Design the fixed anchor for a levelling link on a palletizing robot's turret. It stands on a flat machined seat with two 10 mm pins, 106 mm apart across the robot, and four M12 threads, 28 mm ahead of and behind each pin. The first pin, on the right as the robot looks ahead, is round; the second is a diamond pin that bears fore and aft. Both stand 10 mm high. The link's pivot axis runs parallel to the line of pins, 138 mm ahead of it and 215 mm above the seat. It turns on two tapered roller bearings, 35 x 62 x 18, with a 62 mm seal on the link's side. Measured across from the first pin toward the second, the link's face lies at 90 mm. The link pushes and pulls with up to 4 kN, in directions from level to 40° behind upright. Dust is constant. We build 200 a year.

The pivot hangs 138 mm ahead of its pins, so the post is a leaning bracket that bends both ways. I choose ductile iron, sand-cast: foot, stem and bearing boss come in one piece, and the bearing cups get a stiff seat.

The boss is 94 mm across and 66 long, from 20 to 86 mm, which leaves 4 mm to the link. Both cups press against an 8 mm rib between them, and a cap with six M5 screws shuts the end away from the link.

The stem is 50 mm thick with a pocket in each side, leaving a 14 mm web between two flanges. At 4 kN its bending stress in the link's plane stays below about 20 MPa. The foot is up to 22.5 mm thick and milled underneath. Its four screws bear on spot faces, which leave 20 mm under the heads, and two reamed holes take the pins, so the pivot returns to its place after removal.

The model, in CadQuery:

```python
"""Link post, in the robot's frame: x runs ahead from the waist's axis, y up from the floor, z to the robot's right.

The seat lies at y = 677 and the pins at x = -218, the first at z = -36 and the second at z = -142.
"""

import math
import cadquery as cq

SHOULDER = (260, 700)                      # ahead of the waist, above the floor
REAR_CRANK = (-340, 192)                   # from the shoulder to the link's pivot: ahead, up
DRAFT = 1.5
STOCK = 3
LEAD_IN = 0.8
M5_PITCH, M5_CORE = 0.8, 4.2               # ISO coarse threads
M12_CLEAR = 13.5
DOWEL = (10, 20)

OUTER, WIDE, SEAL_WIDE = 62, 18, 7         # ISO 355 32007X
BOSS, LENGTH = 94, 66
CAP_PCD, CAP_BOLT = 76, 5
CAP_THREAD = 14
RIB_WIDE, RIB_HIGH = 8, 4                  # both cups are pressed against the rib between them
CUP_GRIP = 0.04
STAND_TOP = 677
POST_ROWS = (36, 142)
POST_BOLTS = [(x, -y) for x in (-246, -190) for y in POST_ROWS]
POST_DOWELS = [(-218, -y) for y in POST_ROWS]
POST_FOOT, POST_FACE = 20, -122


def contour(z, corners):
    """A closed outline at height z through corners (x, y, radius)."""
    points, runs = [cq.Vector(*c[:2]) for c in corners], []
    for k, (corner, at) in enumerate(zip(corners, points)):
        back = (points[k - 1] - at).normalized()
        on = (points[(k + 1) % len(points)] - at).normalized()
        half, radius = back.getAngle(on) / 2, corner[2]
        middle = at + (back + on).normalized() * (radius / math.sin(half) - radius)
        reach = radius / math.tan(half)
        runs.append((at + back * reach, middle, at + on * reach))
    outline = cq.Workplane("XY", origin=(0, 0, z)).moveTo(runs[-1][2].x, runs[-1][2].y)
    for start, middle, end in runs:
        outline = outline.lineTo(start.x, start.y).threePointArc((middle.x, middle.y), (end.x, end.y))
    return outline.close()


x, y = SHOULDER[0] + REAR_CRANK[0], SHOULDER[1] + REAR_CRANK[1]
parting = POST_FACE + LENGTH / 2

# The casting is widest at the parting and alike on both sides of it
low, high = STAND_TOP - STOCK - 1, STAND_TOP + POST_FOOT + 2.5
foot = contour(parting, ((-262, low, 4), (-160, low, 4), (-160, high, 4), (-262, high, 4))).extrude(69, taper=1)
column = (
    contour(parting, ((-254, STAND_TOP + 4, 7), (-166, STAND_TOP + 4, 7), (-150, 760, 120),
                      (x + 36, y - 24, 8), (x - 30, y + 32, 8), (-208, 812, 300)))
    .extrude(25, taper=DRAFT)
    .faces(">Z").edges().fillet(5)
)
boss = cq.Workplane("XY", origin=(x, y, parting)).circle(BOSS / 2).extrude(LENGTH / 2 + STOCK, taper=DRAFT)
post = foot.union(column).union(boss).mirror("XY", (0, 0, parting), union=True)

pocket = (
    contour(parting - 30, ((-228, 712, 6), (-178, 712, 6), (-164, 770, 60),
                           (-124, 838, 5), (-146, 862, 5), (-194, 802, 100)))
    .extrude(23, taper=DRAFT)
    .faces(">Z").edges().fillet(3)
)
post = post.cut(pocket).cut(pocket.mirror("XY", (0, 0, parting)))

# The seat
seat = cq.Workplane("XZ", origin=(0, STAND_TOP, 0))
post = post.cut(seat.center(-211, -89).rect(114, 150).extrude(4 * STOCK))

# The boss's faces and the bores for the cups, with the rib between them
face, cup, rib = BOSS / 2 + 2, (OUTER - CUP_GRIP) / 2, OUTER / 2 - RIB_HIGH
deep = SEAL_WIDE + 1 + WIDE
bore = (
    cq.Workplane("XZ", origin=(x, y, POST_FACE))
    .polyline([
        (0, -STOCK - 2), (face, -STOCK - 2), (face, 0),
        (cup + LEAD_IN, 0), (cup, LEAD_IN), (cup, deep),
        (rib, deep), (rib, deep + RIB_WIDE),
        (cup, deep + RIB_WIDE), (cup, LENGTH - LEAD_IN), (cup + LEAD_IN, LENGTH),
        (face, LENGTH), (face, LENGTH + STOCK + 2), (0, LENGTH + STOCK + 2),
    ])
    .close()
    .revolve(360, (0, 0, 0), (0, 1, 0))
)
post = post.cut(bore)

# Blind threads for the cap, drilled three pitches deeper
core, floor = M5_CORE / 2, CAP_THREAD + 3 * M5_PITCH
thread = (
    cq.Workplane("XZ")
    .polyline([(0, 0.5), (CAP_BOLT / 2, 0.5), (CAP_BOLT / 2, -CAP_THREAD), (core, -CAP_THREAD),
               (core, -floor), (0, -floor - 0.6 * core)])
    .close()
    .revolve(360, (0, 0, 0), (0, 1, 0))
    .val()
)
post = post.cut(
    cq.Workplane("XY", origin=(x, y, POST_FACE + LENGTH))
    .polarArray(CAP_PCD / 2, 0, 360, 6)
    .eachpoint(lambda place: thread.moved(place), True)
)

# Spot faces and holes for the foot's bolts
bolts = cq.Workplane("XZ", origin=(0, STAND_TOP + POST_FOOT, 0)).pushPoints(POST_BOLTS)
post = post.cut(bolts.circle(26 / 2).extrude(-STOCK - 2))
post = post.cut(bolts.circle(M12_CLEAR / 2).extrude(POST_FOOT + 1))

# H7, with room below for the reamer's lead
pins = cq.Workplane("XZ", origin=(0, STAND_TOP, 0)).pushPoints(POST_DOWELS)
post = post.cut(pins.circle(DOWEL[0] / 2).extrude(-DOWEL[1] / 2 - 0.4 * DOWEL[0]))

result = post
```
